This beam links a robot's shoulder and elbow. Datum: shoulder axis x 0, elbow axis x 300, lower face z 0.

- Hubs: Ø120, one under x 0 at z 0, one on x 300 at z 60, parallel. Each has a Ø47.98 pilot 7.5 long, open for cables, and six M6 threads at (±42, 0) and (±34.4, ±24.1) from its axis. Ø5 pins at (−40.1, −12.6) and (340.1, −12.6).
- M8 stop screws on the hubs' faces, at x 70 and x 230.
- Access covers opposite the hubs, centred at x 9 and 291: 124 × 82, M3 on 108 × 67.
- End caps: M4 at (y ±38, z 50) and (±36, 10).
- Cable bundle Ø19.5 inside; M4 for its clip at (54, 17.8) and for earth at (54, −16), in the lower wall.
- Loads: 83 N m bending, 137 N m about the vertical.
- 1,500 a year.

One section serves the whole length, and cables must run inside it, so an extruded tube of 6063-T6 does the job. It is 100 mm wide, 60 mm high and 420 mm long, which carries it 60 mm past each axis.

The upper and lower walls are 8 mm and the sides 5 mm. The hollow slopes toward its corners. That leaves metal for the end caps' M4 threads, and about 12 mm under the access covers' M3 threads.

The hubs' screws are driven from inside. Opposite each hub I mill a window of 114 × 62 mm with 20 mm corners, which uncovers all six M6 heads for a straight key.

Beyond the hub's screws, the window makes the weakest section, with a modulus of about 20,900 mm³. There 83 N m gives 4 MPa, so stiffness matters, not strength. The hub faces are milled parallel, since an extrusion's own faces wouldn't hold the two axes true.

The part in CadQuery (millimetres):

```python
"""First arm. About its middle. Each end has its hub on one face and its access window on the other; both faces are milled flat and parallel."""

import math
import cadquery as cq

ARM_1 = 300
PITCH = {3: 0.5, 4: 0.7, 5: 0.8, 6: 1, 8: 1.25}
CORE = {3: 2.5, 4: 3.3, 5: 4.2, 6: 5, 8: 6.8}
CLEAR = {3: 3.4, 4: 4.5, 5: 5.5, 6: 6.6, 8: 9}
LEAD_IN = 0.5
DOWEL_SLIP = 5.03
ARM_H = 60
ARM_W = 100
ARM_R = 7
ARM_RIDGE = 2.5
ARM_OVERHANG, ARM_FLOOR, ARM_SIDE = 60, 8, 5
ARM_FLAT, ARM_WAIST = 30, 5  # half the flat floor and half the upright side of the hollow
CAP_THREAD = 10.5
CAP_SCREWS = [(-38, 20), (38, 20), (-36, -20), (36, -20)]
LID_X = 9
LID_SCREWS = (108, 67)
LID_THREAD, ACCESS_L, ACCESS_W, ACCESS_R = 7, 114, 62, 20  # window under the access cover
STOP_R = 70  # circle of the M8 stop screws
ARM_EARTH, ARM_CLIP_X = (54, 16), 54  # earth screw and harness clip under the shoulder's access cover
HUB_PILOT = 48
ARM_PCD, ARM_SCREW_ANGLES, ARM_DOWEL_ANGLE = 84, (0, 35, 145, 180, 215, 325), 162.5
HARNESS_D = 19
CLIP_T = 0.8
CLIP_LINER = 1.5
CLIP_REACH = 6


def polar(r, degrees):
    return r * math.cos(math.radians(degrees)), r * math.sin(math.radians(degrees))


def corners(size):
    return [(i * size[0] / 2, j * size[1] / 2) for i, j in ((-1, -1), (1, -1), (1, 1), (-1, 1))]


def clip_loop(d):
    """The middle of a P-clip's loop, beside and above its screw."""
    r = d / 2 + CLIP_LINER + CLIP_T
    return r + CLIP_REACH, r


CLIP_X, CLIP_Z = clip_loop(HARNESS_D)
ARM_SCREWS, ARM_CLIP = [polar(ARM_PCD / 2, a) for a in ARM_SCREW_ANGLES], (ARM_CLIP_X, -CLIP_X)
ARM_DOWEL = polar(ARM_PCD / 2, ARM_DOWEL_ANGLE)


def drill(body, plane, spots, d, depth):
    """Holes into the face that plane lies on."""
    return body.cut(cq.Workplane(plane).pushPoints(spots).circle(d / 2).extrude(-depth))


def tap(body, plane, spots, d, depth):
    """Blind threads, drilled two pitches deeper."""
    body = drill(body, plane, spots, d, depth)
    return drill(body, plane, spots, CORE[d], depth + 2 * PITCH[d])


def arm_outline(length):
    w, h = ARM_W / 2, ARM_H / 2
    return (
        cq.Workplane("YZ", origin=(-length / 2, 0, 0))
        .polyline([(w - ARM_RIDGE, -h), (w, 0), (w - ARM_RIDGE, h), (ARM_RIDGE - w, h), (-w, 0), (ARM_RIDGE - w, -h)])
        .close()
        .extrude(length)
        .edges("|X and (>Z or <Z)")
        .fillet(ARM_R)
    )


def arm_hollow(length):
    w, h = ARM_W / 2 - ARM_SIDE, ARM_H / 2 - ARM_FLOOR
    half = [(ARM_FLAT, -h), (w, -ARM_WAIST), (w, ARM_WAIST), (ARM_FLAT, h)]
    return (
        cq.Workplane("YZ", origin=(-length / 2, 0, 0))
        .polyline(half + [(-x, -y) for x, y in half])
        .close()
        .extrude(length)
        .edges("|X")
        .fillet(3)
    )


def arm_faces(way):
    """Hub face, window face and end face at the elbow's end (1) or the shoulder's (-1)."""
    return (
        cq.Plane((way * ARM_1 / 2, 0, way * ARM_H / 2), (-way, 0, 0), (0, 0, way)),
        cq.Plane((way * (ARM_1 / 2 - LID_X), 0, -way * ARM_H / 2), (1, 0, 0), (0, 0, -way)),
        cq.Plane((way * (ARM_1 / 2 + ARM_OVERHANG), 0, 0), (0, way, 0), (way, 0, 0)),
    )


length = ARM_1 + 2 * ARM_OVERHANG
arm = arm_outline(length).cut(arm_hollow(length))
for hub, lid, end in map(arm_faces, (1, -1)):
    arm = (
        arm.copyWorkplane(cq.Workplane(hub))
        .pushPoints([(0, 0)])
        .cskHole(HUB_PILOT, HUB_PILOT + 2 * LEAD_IN, 90, ARM_FLOOR)
    )
    arm = drill(arm, hub, ARM_SCREWS, CLEAR[6], ARM_FLOOR)
    arm = drill(arm, hub, [ARM_DOWEL], DOWEL_SLIP, ARM_FLOOR)
    arm = drill(arm, hub, [(STOP_R, 0)], 8, ARM_FLOOR)
    window = cq.Workplane(lid).rect(ACCESS_L, ACCESS_W).extrude(-ARM_FLOOR - 3).edges("|Z").fillet(ACCESS_R)
    arm = arm.cut(window)
    arm = tap(arm, lid, corners(LID_SCREWS), 3, LID_THREAD)
    arm = tap(arm, end, CAP_SCREWS, 4, CAP_THREAD)
arm = drill(arm, arm_faces(-1)[0], [ARM_EARTH, ARM_CLIP], 4, ARM_FLOOR)

result = arm
```
